A motor controller sits in an open-topped metal box on each arm of a crop sprayer, under a screwed lid. I need the seal between them. The box's rim is flat, 107.9 × 48.9 mm outside with 4.4 mm corners, and 2.5 mm wide. The lid's edge has the same outline and is 2 mm wide. The lid comes down solid on its own four screw posts, all inside the opening, and then stands 1 mm above the rim; the rim is painted, as cast, and the lid is a plastic moulding, so expect that gap to vary a little. Hose water hits it every day and the box must hold IP65. The lid comes off for repairs, and the seal should stay with the box. 12,000 a year.

With only four screws and a plastic lid, the seal must close under a light load and take up an uneven gap. That calls for soft foam rather than solid rubber, and it must be closed-cell, since open cells would let the water soak through. I make it 1.5 mm thick, so the 1 mm gap squeezes it by a third.

The band covers the rim's full 2.5 mm, because a narrower one would be hard to lay. The lid's edge presses on the outer 2 mm of it, and that is the width that stops the water. Its outline follows the rim, 107.9 × 48.9 mm with 4.4 mm corners. It is a plain flat frame with no screw holes, since the posts stand inside the opening. A steel-rule die cuts it from self-adhesive sheet in one stroke, and the adhesive keeps it on the box when the lid is lifted.

The part in OpenSCAD (millimetres):

```openscad
// Cover gasket.

$fn = 96;

DRAFT = 1;  // degrees, on the box's sides
POD_START = -170;
POD_GAP = 0.4;
BOX_END = -61;
BOX_HALF = 25;
BOX_TOP = 32;
BOX_WALL = 2.5;
COVER_GASKET_T = 1.5;

BOX_L = BOX_END - POD_START;
BOX_MOUTH = [for (size = [BOX_L, 2 * BOX_HALF]) size - 2 * (BOX_TOP - POD_GAP) * tan(DRAFT)];
BOX_CORNER = 4.4;

eps = 0.01;

module rounded_rectangle(size, r) {
    offset(r = r)
        square([size.x - 2 * r, size.y - 2 * r], center = true);
}

module gasket() {
    difference() {
        linear_extrude(height = COVER_GASKET_T)
            rounded_rectangle(BOX_MOUTH, BOX_CORNER);
        translate([0, 0, -eps])
            linear_extrude(height = COVER_GASKET_T + 2 * eps)
                rounded_rectangle([for (size = BOX_MOUTH) size - 2 * BOX_WALL], BOX_CORNER - BOX_WALL);
    }
}

gasket();
```
